This part closes the rear of an RF matching network, a box 342 mm wide and 125 mm high. Positions in mm: x from the box's left side seen from the front, z from its underside.
- Fits between base plate (z 122), cover floor (z 2) and cover walls (x 2 and 340), and conducts to them.
- M3 screws, 7.5 mm from the rear face: base plate x 9, 88.5, 168, 265; floor x 25, 120, 222, 317; each wall z 22, 95.
- Partition, x 197 to 205: M3 threads at x 201, z 13, 63.5, 114.
- N jack at x 72, z 53: 15.6 mm body, M3 on an 18.2 mm square, 100 N cable pull.
- Sensor housing inside, x 45 to 99, z 36 to 114: M3 at x 57, 87, z 110.
- M6 earth stud at x 245, z 25.
- 125 m³/h of air leaves from both sides of the partition; openings 7 mm wide at most.
- 400 a year.

The panel has to pass air, hold RF in and offer threads on four sides. I punch it from 2 mm 5052 aluminium on a turret and bend it; at 400 a year, stock punches do the work without a die.

The air leaves through 240 square holes of 6 mm, 192 from the left room and 48 from the right. Together they open 240 x 35 = 8,400 mm², so 0.035 m³/s passes at about 4 m/s on average. The 8 mm pitch leaves webs of 2 mm, one sheet thickness. The strip behind the sensor housing stays closed, since holes there would lead nowhere.

Four flanges, 13 mm deep, meet the base plate and cover. M3 would get only four turns of thread in 2 mm sheet, so the flanges have twelve 4.2 mm holes for clinch nuts. Their edges lie only 7.5 - 2.1 - 4 = 1.4 mm from the bends, which would pull finished holes out of round; I punch them at 3 mm and drill them to 4.2 mm after bending. A conductive conversion coat keeps the seams conducting; anodising would insulate them.

The cable pull puts 100/4 = 25 N on each jack screw. How far the perforated sheet gives is still to be tested.

CAD program (build123d, mm):

```python
"""Rear panel."""

from itertools import pairwise
from build123d import *

CLEAR = {3: 3.4, 4: 4.5, 6: 6.6}
CLINCH = {3: (4.2, 6.3, 1.5), 4: (5.4, 7.9, 2)}  # shank, body, height
EARTH_D = 6
NUT = {4: (7, 3.2), 6: (10, 5.2), 12: (18, 6)}  # across flats, height
WAVE_T = 0.5
PLAY = 0.2
L, W, H = 342, 204, 125
T, BASE_T = 2, 3
ROOF = H - BASE_T
FLANGE = 13
INSET = 7.5
CORNER = 5
SIDE_Z, FLOOR_X = (22, 95), (25, 120, 222, 317)
EDGE_X = 265
VENT_D, VENT_R, VENT_PITCH = 6, 1, 8
VENT_Z, VENT_ROWS, VENT_FIELDS = 18, 12, ((18, 4), (102, 12), (294, 4))  # first x and columns of each outlet
RAIL_X = -3
FRONT_RAIL, REAR_RAIL, RAIL_END = 195, 183, 12
WALL_X = 201
WALL_Z = (13, 63.5, 114)
JACK_X = 72
JACK_HOLES = 18.2
HOUSING_SCREWS = ((-15, 57), (15, 57))
LINE_D = 16
EARTH = (245, 25)  # x, z of the M6 earth stud
AXIS_Z = 53
UP, DOWN, LEFT, RIGHT, FRONT, BACK = (0, 0, 1), (0, 0, -1), (-1, 0, 0), (1, 0, 0), (0, -1, 0), (0, 1, 0)
UNDER = (Align.CENTER, Align.CENTER, Align.MAX)


def seats(way, points):
    """Places whose z axis points out of the work."""
    return [Plane(p, x_dir=BACK if way[0] else RIGHT, z_dir=way).location for p in points]


def lifted(places, height):
    return [place * Pos(0, 0, height) for place in places]


def corners(a, b=None, at=(0, 0)):
    return [(at[0] + i * a / 2, at[1] + j * (b or a) / 2) for j in (1, -1) for i in (-1, 1)]


def on_front(points, y=0):
    return seats(FRONT, [(x, y, z) for x, z in points])


def rail_screws(length):
    return [RAIL_X + x for x in (RAIL_END, length / 2, length - RAIL_END)]


AT_INPUT = Plane((JACK_X, W - T, AXIS_Z), x_dir=LEFT, z_dir=BACK).location
RAIL_SEATS = seats(UP, [(x, INSET, H) for x in rail_screws(FRONT_RAIL)] + [(x, W - INSET, H) for x in rail_screws(REAR_RAIL)])
EDGE_SEATS = seats(UP, [(EDGE_X, y, H) for y in (INSET, W - INSET)])
PANEL_SEATS = on_front([(WALL_X, z) for z in WALL_Z]) + seats(BACK, [(WALL_X, W, z) for z in WALL_Z])
FLOOR_SEATS = seats(DOWN, [(x, y, 0) for y in (INSET, W - INSET) for x in FLOOR_X])
SIDE_SEATS = [s for y in (INSET, W - INSET) for way, x in ((LEFT, 0), (RIGHT, L)) for s in seats(way, [(x, y, z) for z in SIDE_Z])]
FLANGE_SEATS = lifted(RAIL_SEATS + EDGE_SEATS, -BASE_T) + lifted(FLOOR_SEATS, -T) + lifted(SIDE_SEATS, -T - PLAY)
REAR_FLANGE_SEATS = [s for s in FLANGE_SEATS if s.position.Y > W / 2]
JACK_SEATS = [AT_INPUT * Pos(*p, T) for p in corners(JACK_HOLES)]
HOUSING_SEATS = [AT_INPUT * Pos(*p, T) for p in HOUSING_SCREWS]
EARTH_SEATS = seats(BACK, [(EARTH[0], y, EARTH[1]) for y in (W, W + WAVE_T + NUT[6][1])])


def holes(places, d, depth):
    with Locations(*places):
        Cylinder(d / 2, depth, align=UNDER, mode=Mode.SUBTRACT)


def folded(plane, middle_line, t, width):
    """A strip of sheet with square bends."""
    points = [Vector(p) for p in middle_line]
    sides = [(b - a).normalized().cross(Vector(UP)) for a, b in pairwise(points)]
    shifts = [sides[0], *(a + b for a, b in pairwise(sides)), sides[-1]]
    with BuildSketch(plane) as section:
        right, left = ([p + shift * skin for p, shift in zip(points, shifts)] for skin in (t / 2, -t / 2))
        Polygon(*right, *left[::-1], align=None)
        for k, (a, b) in enumerate(pairwise(sides), 1):
            for corner, outside in ((right[k], a.cross(b).Z), (left[k], b.cross(a).Z)):
                fillet(section.vertices().sort_by_distance(corner)[0], 2 * t if outside > 0 else t)
    extrude(section.sketch, amount=width, dir=plane.z_dir)


def pan(y, inward):
    """A wall with four flanges; ears carry the upper one out to the corners."""
    web, edge, mid, side = y + inward * T / 2, y + inward * FLANGE, 1.5 * T, 1.5 * T + PLAY
    folded(Plane.YZ.offset(T + CORNER), [(edge, mid), (web, mid), (web, ROOF - T / 2), (edge, ROOF - T / 2)], T, L - 2 * (T + CORNER))
    folded(Plane.XY.offset(T + CORNER), [(side, edge), (side, web), (L - side, web), (L - side, edge)], T, ROOF - T - 2 * CORNER)
    with Locations((L / 2, y + inward * (FLANGE / 2 + T), ROOF)):
        Box(L - 2 * T - 1, FLANGE - 2 * T, T, align=UNDER)


with BuildPart() as p:
    pan(W, -1)
    with BuildSketch(Plane.XZ.offset(-W)):
        for x, columns in VENT_FIELDS:
            with Locations((x, VENT_Z)), GridLocations(VENT_PITCH, VENT_PITCH, columns, VENT_ROWS, align=Align.MIN):
                RectangleRounded(VENT_D, VENT_D, VENT_R)
        with Locations((JACK_X, AXIS_Z)):
            Circle(LINE_D / 2)
    extrude(amount=T, mode=Mode.SUBTRACT)
    holes(REAR_FLANGE_SEATS, CLINCH[3][0], T)
    holes(PANEL_SEATS[3:] + JACK_SEATS + HOUSING_SEATS, CLEAR[3], T)
    holes(EARTH_SEATS[:1], EARTH_D, T)

result = p.part
```
